This is the rear half of a robot's egg-shaped head, 137 mm thick and 197 mm long between its flat ear faces (the full egg would be 224 mm), a visible painted cover taken off for service; 200 are needed a year, and up to 12,000 euros may go into its tooling. From the egg's middle, the front half meets it at mid-depth with a lip that reaches 2 mm in, 1.35 mm below the surface; screw posts for 2.9 mm screws end 34 mm back, at ±48 mm across and ±24 mm up; ear caps sit at ±98.5 mm, with keys 8 mm wide that reach 30.7 mm back, and a 76 mm cap covers the crown. A 28 mm neck enters from below, and as the head nods it leans between 1° and 31° toward the back of the egg.

A visible shell with a fine lip joint and deep screw wells wants injection moulding, and the tooling sum allows a simple two-plate mould. So I keep every feature in line with the one direction of opening, and give the ear faces 2° of draft.

The wall is 2.5 mm of ABS, which paints well. At the joint its inner half is cut back 2.2 mm to take the lip, with about 0.15 mm of play, so the halves line up and no light shows.

Four wells, 7 mm wide at the bottom, sink the screw heads out of sight. Their 2 mm floors rest on the posts.

The neck needs a slot. At 31° its middle leaves the outer skin 68.5 × sin 31° = 35 mm back, plus 14 × cos 31° = 12 mm for its radius. That makes 47 mm, so the slot reaches 49 mm. Half of the crown's opening and two notches for the ear caps' keys complete the edge.

CAD program (build123d, mm):

```python
"""Back shell."""

import functools
import math
from build123d import *

Y = Vector(0, 1, 0)
Z = Vector(0, 0, 1)
LOW = (Align.CENTER, Align.CENTER, Align.MIN)


def corners(x, y, about=(0, 0)):
    return [(about[0] + i * x, about[1] + j * y) for i in (1, -1) for j in (1, -1)]


def facing(point, way):
    return Location(Plane(point, z_dir=way))


CLEAR = {2.2: 2.5, 2.9: 3.2, 3: 3.4, 3.5: 4, 4: 4.5, 5: 5.5}  # clearance holes
SEAM = 0.25  # gap round a cover
EASE = 0.3  # play of a printed fit
TRUNK_D = 28
HEAD_HALF = 112
HEAD_R = 68.5
HEAD_WALL = 2.5
HEAD_DRAFT = 2
EAR_X = 98.5
EAR_KEY_R, EAR_KEY_W = 30.7, 8
CROWN_R = 38
HEAD_WELLS, WELL_Y, WELL_D = corners(48, 24), 34, 7


@functools.cache
def head_skin(wall=0, side=-1):
    """The head's egg, wall inside its skin, with the surface's seam away from the front (-1) or rear (+1) half."""
    with BuildPart() as part:
        with BuildSketch():
            Ellipse(HEAD_HALF - wall, HEAD_R - wall)
            Rectangle(2 * EAR_X + 6, 200, align=(Align.CENTER, Align.MIN if side < 0 else Align.MAX), mode=Mode.INTERSECT)
        revolve(axis=Axis.X)
    return part.part


def head_blank(side):
    """The room of one shell: its side of the parting, between the drafted ear faces."""
    lean = 80 * math.tan(math.radians(HEAD_DRAFT))
    outline = [(EAR_X, 0), (EAR_X, -3 * side), (-EAR_X, -3 * side), (-EAR_X, 0), (lean - EAR_X, 80 * side), (EAR_X - lean, 80 * side)]
    return Solid.extrude(Face(Wire.make_polygon([(x, y, -80) for x, y in outline])), Z * 160)


def head_notches(side):
    """The openings of the crown cap and of the neck, which the parting halves."""
    neck = TRUNK_D / 2 + 1
    with BuildPart() as part:
        with Locations((0, 0, 40)):
            Cylinder(CROWN_R + SEAM, 100, align=LOW)
        with BuildSketch(Plane.XY.offset(-35)):
            if side < 0:
                with Locations((0, 0.5)):
                    Circle(neck + 1)
            else:
                Polygon((-neck - 1.5, -10), (neck + 1.5, -10), (neck, 49), (-neck, 49), align=None)
                fillet(vertices().group_by(Axis.Y)[-1], neck - 3)
        extrude(amount=-100)
    return part.part


def screw_wells():
    with BuildPart() as part:
        with BuildSketch(Plane.XZ.offset(-WELL_Y - 2)), Locations(*HEAD_WELLS):
            Circle(WELL_D / 2)
        extrude(amount=-40, taper=-1)
    return part.part


with BuildPart() as room:
    add(head_skin(HEAD_WALL, 1))
    with BuildPart():  # rebate for the lip
        add(head_skin(HEAD_WALL / 2 - 0.05, 1))
        split(bisect_by=Plane.XZ.offset(-2.2), keep=Keep.TOP)
    with BuildSketch(Plane.XZ.offset(-WELL_Y)), Locations(*HEAD_WELLS):
        Circle(WELL_D / 2 + 1.7)
    extrude(amount=-40, taper=-1, mode=Mode.SUBTRACT)
with BuildPart() as part:
    add(head_skin(0, 1))
    split(bisect_by=Plane.XZ, keep=Keep.BOTTOM)
    add(head_blank(1), mode=Mode.INTERSECT)
    for cut in (room.part, screw_wells(), head_notches(1)):
        add(cut, mode=Mode.SUBTRACT)
    with Locations(*[facing((x, WELL_Y, z), Y) for x, z in HEAD_WELLS]):
        Hole(CLEAR[2.9] / 2, depth=3)
    with Locations((EAR_X - 2, 0), (2 - EAR_X, 0)):
        Box(8, EAR_KEY_R + EASE, EAR_KEY_W + EASE, align=(Align.CENTER, Align.MIN, Align.CENTER), mode=Mode.SUBTRACT)  # notches for the ear caps' keys

result = part.part
```
